Seven of these lugs in each floor-cleaning robot anchor three ends of its two linear actuators and one lid stay; 2,100 are needed a year. Six work in pairs, one on each side of a 20 mm wide actuator eye. Each pair takes 1,500 N through a 10 mm pin whose axis stands 22 mm off the steel plate that carries the lugs. The pull can lie in any direction in the lug's plane, even parallel to that plate. The eye reaches up to 12 mm past the pin's axis and must be free to turn. One pair stands on an upright plate, and its actuator hangs alongside: the 33 mm tube leans toward the plate at half lift, by 3.4 mm at its lower end. The seventh lug stands alone and holds the stay, at 300 N. One pair rides on the scrubbing deck, in spray and detergent. Its plate is stainless; the other five lugs stand on mild steel.

One shape serves all seven places, so the wettest decides the material: stainless 304, laser-cut from 4.76 mm plate and welded on by its foot. On mild steel that takes 309L filler, as plain steel wire would leave a brittle weld.

- **Outline:** a 12 mm radius round the pin widens to 34 mm at the foot. The worst pull runs parallel to the base. It bends the foot with 750 N × 22 mm = 16.5 N m; over a section modulus of 917 mm³ that is 18 MPa.
- **Hole:** 10.3 mm, so the pin slides in after coating. Beside it 13.7 mm of width remain, and a straight pull gives 750 / (13.7 × 4.76) = 12 MPa.
- **Height:** the 22 mm leave 10 mm between the eye's end and the plate. Beside the upright plate the actuator's tube decides: 22 − 16.5 − 3.4 = 2.1 mm remain, so the lug can't be made lower.

The stresses are low. The plate's thickness gives the weld a solid foot and the pin a bearing pressure of only 16 MPa.

The part in FreeCAD (millimetres):

```python
"""Actuator lug. The pin's axis is the z axis; the foot lies at x = -22."""

import FreeCAD as App
import Part
from FreeCAD import Vector

PLATE = 4.76
BUSH = (10, 12, 18, 1, 8.9)
LUG_HEIGHT = 22

sides = Part.makePolygon([
    Vector(0, 12, 0),
    Vector(-LUG_HEIGHT, 17, 0),
    Vector(-LUG_HEIGHT, -17, 0),
    Vector(0, -12, 0),
])
nose = Part.Arc(Vector(0, -12, 0), Vector(12, 0, 0), Vector(0, 12, 0)).toShape()
edge = Part.Wire([*sides.Edges, nose])

plate = Part.Face(edge).extrude(Vector(0, 0, PLATE))
bore = Part.makeCylinder((BUSH[0] + 0.3) / 2, PLATE + 2, Vector(0, 0, -1))

result = plate.cut(bore)
Part.show(result)
```
